- Aims eight light beams up through a 96-well plate, and a ninth as reference, with no adjustment by hand. 1,500 a year.
- Datum: deck top, z = 0; beams at x = 0; y = 0 midway between two spacers; mm.
- Beams: y -46.5 to 16.5 at 9 pitch; reference at 72.
- Fibre ends: 2.96 diameter, 5 long, from below; faces at z = 3.5.
- Lenses: 6 diameter, 2.5 high, flat face at z = 14.
- Spacers at y = ±80 carry the detectors: spigots 5.96 x 3, shoulders at z = 17. An M3 screw through each ends at z = 8.
- Cover glass 15 x 75 x 1 above the eight lenses; the carrier passes at z = 19.
- Crossing: carrier and rod, y -73 to -54, down to z = 13; flag, rod and belt clamp, y 29 to 67, down to z = 8.5.
- M3 threads in the deck at y = -61 and 42.
- Tray at x = 9.

Without adjustment, the beams are only as true as the holes that hold their parts. One aluminium bar, 16 x 170 x 17 mm, therefore carries them all, and the lens seats, light bores and spigot seats are machined in one set-up. The fibre seats are bored from below, in a second. Black anodising absorbs stray light.

Each fibre end stops on a shoulder at z = 3.5, and an M2 screw from the side holds it. From there a 1.5 mm bore leads to the lens, 10.5 mm above, and cuts off light that leaves the fibre at a wide angle. The 6.1 mm lens seats leave 2.9 mm of metal between beams.

The spigot seats are 6 mm, so each joint has 0.02 mm of radial play. Threads below them take the M3 screws.

Two notches cut the bar down to 4 mm where carrier, rods and belt clamp cross. The screws to the deck sit there too: their 2.4 mm heads end at z = 6.4, 2.1 mm below the clamp.

The model, in build123d:

```python
"""Lower optical bar. Each fibre's tip is clamped against the mouth of a narrow bore, behind the focus of its lens, so that the beam stays slim."""

from build123d import *

PITCH = 9
ROWS = 8
PLATE_Y = -15
REFERENCE_Y = 72
BEAMS = [PLATE_Y + PITCH * (k - (ROWS - 1) / 2) for k in range(ROWS)] + [REFERENCE_Y]  # wells 96, pitch 9
BAR_L = 170
BAR_W = 16
LOWER_H = 17
NOTCHES, NOTCH_H, LOWER_HOLES = [(-75, -53), (26, 68)], 4, (-61, 42)
TIP_SEAT = 3.5
APERTURE_D = 1.5
LENS_D = 6
LENS_BACK = 10.5
TIP_D = 3
TIP_SCREW_Z = 2
SPACER_Y = (-80, 80)
SPIGOT_D = 6
SPIGOT_L = 3
CUT = Mode.SUBTRACT
UP = (Align.CENTER, Align.CENTER, Align.MIN)


def area(x0, x1, y0, y1, radius=0, mode=Mode.ADD):
    with Locations(((x0 + x1) / 2, (y0 + y1) / 2)):
        RectangleRounded(x1 - x0, y1 - y0, radius, mode=mode) if radius else Rectangle(x1 - x0, y1 - y0, mode=mode)


def slab(bounds, z0, z1, radius=0, taper=0, mode=Mode.ADD):
    """A rectangle extruded from z0 to z1."""
    with BuildSketch(Plane.XY.offset(z0), mode=Mode.PRIVATE) as outline:
        area(*bounds, radius)
    extrude(outline.sketch, amount=z1 - z0, taper=taper, mode=mode)


def rounds(d, z0, z1, at=((0, 0),), mode=Mode.ADD):
    with Locations(*[(x, y, z0) for x, y in at]):
        Cylinder(d / 2, z1 - z0, align=UP, mode=mode)


def holes(d, z0, z1, at=((0, 0),)):
    rounds(d, z0, z1, at, CUT)


beams = [(0, y) for y in BEAMS]
with BuildPart() as bar:
    slab((-BAR_W / 2, BAR_W / 2, -BAR_L / 2, BAR_L / 2), 0, LOWER_H)
    for y0, y1 in NOTCHES:
        slab((-BAR_W, BAR_W, y0, y1), NOTCH_H, LOWER_H, mode=CUT)
    holes(TIP_D, 0, TIP_SEAT, beams)
    with Locations(Plane.YZ.location):
        holes(2, -BAR_W, 0, [(y, TIP_SCREW_Z) for y in BEAMS])
    holes(APERTURE_D, TIP_SEAT, LOWER_H, beams)
    holes(LENS_D + 0.1, TIP_SEAT + LENS_BACK, LOWER_H, beams)
    holes(SPIGOT_D, LOWER_H - SPIGOT_L - 0.5, LOWER_H, [(0, y) for y in SPACER_Y])
    holes(3, 0, LOWER_H, [(0, y) for y in SPACER_Y])
    holes(3.4, 0, NOTCH_H, [(0, y) for y in LOWER_HOLES])

result = bar.part
```
